In the sealed spray actuator of a water cannon, a box and a lid are drawn together from both sides of an 8 mm aluminium plate, with a 1 mm rubber gasket on each side that should be squeezed by 10 to 20%. At each of four corners a part must line up all three and set that squeeze, while an M3 screw with up to 1 kN of tension passes through it. The plate has 5 mm through holes, and box and lid have 5 mm seats 2.15 mm deep, the lid's with a 3.4 mm screw hole in its floor; the place is outdoors, and 1,200 are needed a year.

A tube round the screw both locates and stops. Its length sets the gaskets: 8 + 2 × 2.15 + 2 × 0.85 = 14 mm leaves each 1 mm sheet 0.85 mm, a squeeze of 15%, however hard the screw is tightened.

The outside is 4.96 mm, a close sliding fit in the 5 mm holes, and the 3.2 mm bore passes the M3 screw. Chamfers of 0.3 mm help it into its seats. They narrow the end ring to 4.36 mm, so against the lid it bears on 5.9 mm²; 1 kN gives about 170 MPa.

Stainless 303 resists damp and cuts freely. The dowel is turned, drilled and parted from bar, then faced, since its length is the size that matters.

The model, in CadQuery:

```python
"""Hollow dowel."""

import cadquery as cq

DOWEL_D, DOWEL_L = 5, 14  # hollow dowels round the lid's screws locate box and lid on the gear plate, and stop the gaskets' squeeze
DOWEL_OUT, DOWEL_IN = DOWEL_D - 0.04, 3.2

dowel = (
    cq.Workplane("XY")
    .circle(DOWEL_OUT / 2)
    .extrude(DOWEL_L)
    .edges("%CIRCLE")
    .chamfer(0.3)
    .faces(">Z")
    .workplane()
    .hole(DOWEL_IN)
)

result = dowel
```
